A field rig's steered wheel hangs from the far end of this rail. Positions run from the leg's trailing face, in the direction of travel. One M8 bolt holds the leg on the rail's outer face at 25 mm, and another holds the wheel's post there at 975 mm. Cross members bolt on top at 415 mm and underneath at 625 mm, also with M8.

Brackets are riveted to the top at 115, 165, 215 and 265 mm, to the inner face at 510, 535 and 560 mm, and to the outer face at 825 and 850 mm. A small sensor takes two M4 screws on top at 374 mm, 30 mm apart. At a clod the wheel pushes up with 330 N, 112 mm outboard of the rail's axis, and sideways with 200 N, or at a kerb backwards with 420 N, 805 mm below it. Two a year, outdoors.

The load bends and twists the rail. Twist is 200 × 0.805 + 330 × 0.112 = 198 N m, which calls for a closed section. In a 50 × 50 × 3 tube the shear stress is 198,000/(2 × 47² × 3) = 15 MPa. Bending is worst at a kerb: 420 × 0.805 = 338 N m, or at most 51 MPa across a cross member's bolt holes.

6063-T6 tube is sawn to 1,100 mm and drilled in a jig. It runs 25 mm past the post's bolt, level with a 50 mm post, and 100 mm behind the leg.

Each M8 has a 9 mm hole in the wall that meets its neighbour. The opposite wall has 14.2 mm for a sleeve, so the bolt clamps one wall and doesn't crush the tube. The 4.9 mm rivet holes are drilled through the brackets after the frame is squared. The sensor gets countersunk holes for flush rivet nuts. A spare 8.5 mm cross hole stays open at 115 mm.

CAD program (build123d, mm):

```python
"""Right rail."""

from collections import namedtuple
from build123d import *

TUBE, TUBE_R = 50, 2
WALL = 3
HALF = TUBE / 2
WIDTH = 1200  # over the legs
TOP, LEG_FOOT = 1135, 175
LEG_X = WIDTH / 2 - HALF
RAIL_X = LEG_X - TUBE
UPPER_Z, LOWER_Z = TOP - HALF, 755
RAIL_Z = LOWER_Z + TUBE
RAIL_TOP = RAIL_Z + HALF
RAIL_FRONT = -100
CROSS_L = WIDTH - 2 * TUBE
UPPER_CROSS_Y, LOWER_CROSS_Y = 415, 625
POST_Y, POST_FOOT = 975, 370
SPARE_D, RAIL_SPARE_Y, POST_SPARE_Z = 8.5, 115, 555  # open holes
CLEAR = {3: 3.4, 4: 4.5, 5: 5.5, 6: 6.6, 8: 9}  # ISO 273, medium
SLEEVE_D = {8: 14, 6: 12}
SLEEVE_PLAY = 0.2
DOWEL_PLAY = 0.05  # in a tube's reamed wall
RIVET, FOOT_RIVET = 4.8, 3.2  # blind rivets
RIVET_HOLE, FOOT_RIVET_HOLE = RIVET + 0.1, FOOT_RIVET + 0.1
RIVET_NUT_HOLE = 6
RIVET_NUT_HEAD = 7
FLANGE_HOLES, WEB_HOLES = (90, 115, 140), (100, 125)  # from the bracket's corner
KNEE_FLANGE_HOLES = (115, 165, 215, 265)
KNEE_WEB_HOLES = [(u, y) for u in WEB_HOLES for y in (18, 38)]
FOOT_RIVETS = [(x, z) for x in (-17, 17) for z in (335, 375)]
AXLE_Z = 210
ARM_ROWS = (-13, 27)  # above the axle
ARM_SCREWS, LEG_DOWELS = [(x, z) for x in (-15, 15) for z in ARM_ROWS], [(0, z) for z in ARM_ROWS]  # from the leg's middle
LEG_DOWEL = 8
DOWEL = 5
POST_SCREWS = (416, 450, 514)
POST_DOWELS = ((14, 411), (-14, 455))  # y, z
CAB_SCREWS = [(x, z) for x in (-170, 170) for z in (LOWER_Z, UPPER_Z)]
RESISTOR_FIX = 75
BATTERY_AT = (-20, 690)
TRAY_RIVETS = [(x, LOWER_CROSS_Y + y - BATTERY_AT[1]) for x in (-45, 0, 45) for y in (-12, 12)]  # from the tray's middle
STOP_X = 305
STOP_FIX = 20
BREAKER_X = 456
BREAKER_FIX = 33
SENSOR_Y = 358
SENSOR_FIX = [(-15, 16), (15, 16)]
BAR_SCREW_X = 140
X, Y, Z = Vector(1, 0, 0), Vector(0, 1, 0), Vector(0, 0, 1)
CUT = Mode.SUBTRACT
STANDING = (Align.CENTER, Align.CENTER, Align.MIN)


def pose(at, z=Z, x=None):
    """The place whose z axis runs along z from at."""
    return Location(Plane(origin=at, z_dir=z, x_dir=x))


def about(size, middle=0):
    return middle - size / 2, middle + size / 2


def rod(d, length, at=(0, 0, 0), way=Z, mode=Mode.ADD):
    with Locations(pose(at, way)):
        Cylinder(d / 2, length, align=STANDING, mode=mode)


def bore(d, length, at=(0, 0, 0), way=Z):
    rod(d, length, at, way, CUT)


Drilling = namedtuple("Drilling", "at way d depth sunk how")  # how: "drilled" or "reamed" in the jig, or "matched" to the sheet that is riveted there


def across(middle, way, d):
    """A hole through both walls of a tube."""
    return Drilling(Vector(middle) - way * HALF, way, d, TUBE, 0, "drilled")


def one_wall(middle, face, d, sunk=0, how="drilled"):
    """A hole in the wall that looks along face."""
    return Drilling(Vector(middle) + face * HALF, -face, d, WALL, sunk, how)


def sleeved(size, middles, face):
    """A bolt's hole in the wall that is clamped, and its sleeve's in the other."""
    return [hole for middle in middles for hole in (one_wall(middle, face, CLEAR[size]), one_wall(middle, -face, SLEEVE_D[size] + SLEEVE_PLAY))]


def dowelled(d, middles, face):
    return [one_wall(middle, face, d + DOWEL_PLAY, how="reamed") for middle in middles]


def riveted(middles, face, d=RIVET_HOLE):
    """Drilled through the sheet's own holes, with the sheet clamped to the bolted and squared frame."""
    return [one_wall(middle, face, d, how="matched") for middle in middles]


def nutted(middles, face=Z):
    return [one_wall(middle, face, RIVET_NUT_HOLE, RIVET_NUT_HEAD) for middle in middles]


def rail_holes(inward, flange_holes):
    return (sleeved(8, [(0, HALF, 0)], -inward) + sleeved(8, [(0, UPPER_CROSS_Y, 0)], Z) + sleeved(8, [(0, LOWER_CROSS_Y, 0)], -Z) + [across((0, RAIL_SPARE_Y, 0), X, SPARE_D)]
            + riveted([(0, u, 0) for u in flange_holes], Z) + riveted([(0, LOWER_CROSS_Y + HALF - u, 0) for u in FLANGE_HOLES], inward))


def leg_holes(inward, web_holes):
    return (sleeved(8, [(0, 0, z) for z in (LOWER_Z, UPPER_Z)], Y) + sleeved(8, [(0, 0, RAIL_Z)], inward)
            + riveted([(0, y - HALF, RAIL_TOP + u) for u, y in web_holes], inward) + riveted([(x, 0, z) for x, z in FOOT_RIVETS], -Y, FOOT_RIVET_HOLE)
            + sleeved(6, [(x, 0, AXLE_Z + z) for x, z in ARM_SCREWS], -Y) + dowelled(LEG_DOWEL, [(x, 0, AXLE_Z + z) for x, z in LEG_DOWELS], -Y))


def on_x(*places):
    return [(x, 0, 0) for x in places]


GUSSET_WEB_HOLES = [(u, HALF) for u in WEB_HOLES]
BEAM_NUTS = [x + s * fix for x, fix in ((STOP_X, STOP_FIX), (BREAKER_X, BREAKER_FIX)) for s in (-1, 1)]
BEAM_HOLES = sleeved(8, on_x(-LEG_X, LEG_X), -Y) + sleeved(6, on_x(*[x for x, z in CAB_SCREWS if z == LOWER_Z]), -Y)
TUBES = {  # axis, from, to, holes
    "Left leg": ("Z", LEG_FOOT, TOP, leg_holes(X, GUSSET_WEB_HOLES)),
    "Right leg": ("Z", LEG_FOOT, TOP, leg_holes(-X, KNEE_WEB_HOLES)),
    "Upper beam": ("X", *about(WIDTH), BEAM_HOLES + nutted(on_x(*BEAM_NUTS))),
    "Lower beam": ("X", *about(WIDTH), BEAM_HOLES + nutted(on_x(-RESISTOR_FIX, RESISTOR_FIX), Y)),
    "Left rail": ("Y", RAIL_FRONT, LOWER_CROSS_Y + HALF, rail_holes(X, FLANGE_HOLES)),
    "Right rail": ("Y", RAIL_FRONT, POST_Y + HALF,
                   rail_holes(-X, KNEE_FLANGE_HOLES) + sleeved(8, [(0, POST_Y, 0)], X) + riveted([(0, POST_Y - HALF - u, 0) for u in WEB_HOLES], X)
                   + nutted([(x, SENSOR_Y + y, 0) for x, y in SENSOR_FIX])),
    "Upper cross member": ("X", *about(CROSS_L), sleeved(8, on_x(-RAIL_X, RAIL_X), -Z) + sleeved(6, on_x(-BAR_SCREW_X, BAR_SCREW_X), -Y)),
    "Lower cross member": ("X", *about(CROSS_L),
                           sleeved(8, on_x(-RAIL_X, RAIL_X), Z) + riveted(on_x(*[s * (RAIL_X - HALF - u) for s in (-1, 1) for u in WEB_HOLES]), Z)
                           + riveted([(BATTERY_AT[0] + x, BATTERY_AT[1] + y - LOWER_CROSS_Y, 0) for x, y in TRAY_RIVETS], Z)),
    "Tail post": ("Z", POST_FOOT, RAIL_TOP,
                  sleeved(8, [(0, 0, RAIL_Z)], -X) + [across((0, 0, POST_SPARE_Z), Y, SPARE_D)]
                  + riveted([(0, 0, RAIL_TOP - u) for u in FLANGE_HOLES], -Y) + riveted([(0, 0, RAIL_TOP - u) for u in WEB_HOLES], -X)
                  + sleeved(6, [(0, 0, z) for z in POST_SCREWS], X) + dowelled(DOWEL, [(0, y, z) for y, z in POST_DOWELS], X)),
}
AXES = {"X": X, "Y": Y, "Z": Z}
name = "Right rail"

axis, start, end, holes = TUBES[name]
with BuildPart() as tube:
    with BuildSketch(Plane(origin=AXES[axis] * start, z_dir=AXES[axis])):
        RectangleRounded(TUBE, TUBE, TUBE_R)
        Rectangle(TUBE - 2 * WALL, TUBE - 2 * WALL, mode=CUT)
    extrude(amount=end - start)
    for hole in holes:
        bore(hole.d, hole.depth, hole.at, hole.way)
        if hole.sunk:
            with Locations(pose(hole.at, -hole.way)):
                CounterSinkHole(hole.d / 2, hole.sunk / 2, WALL, 90)

result = tube.part
```
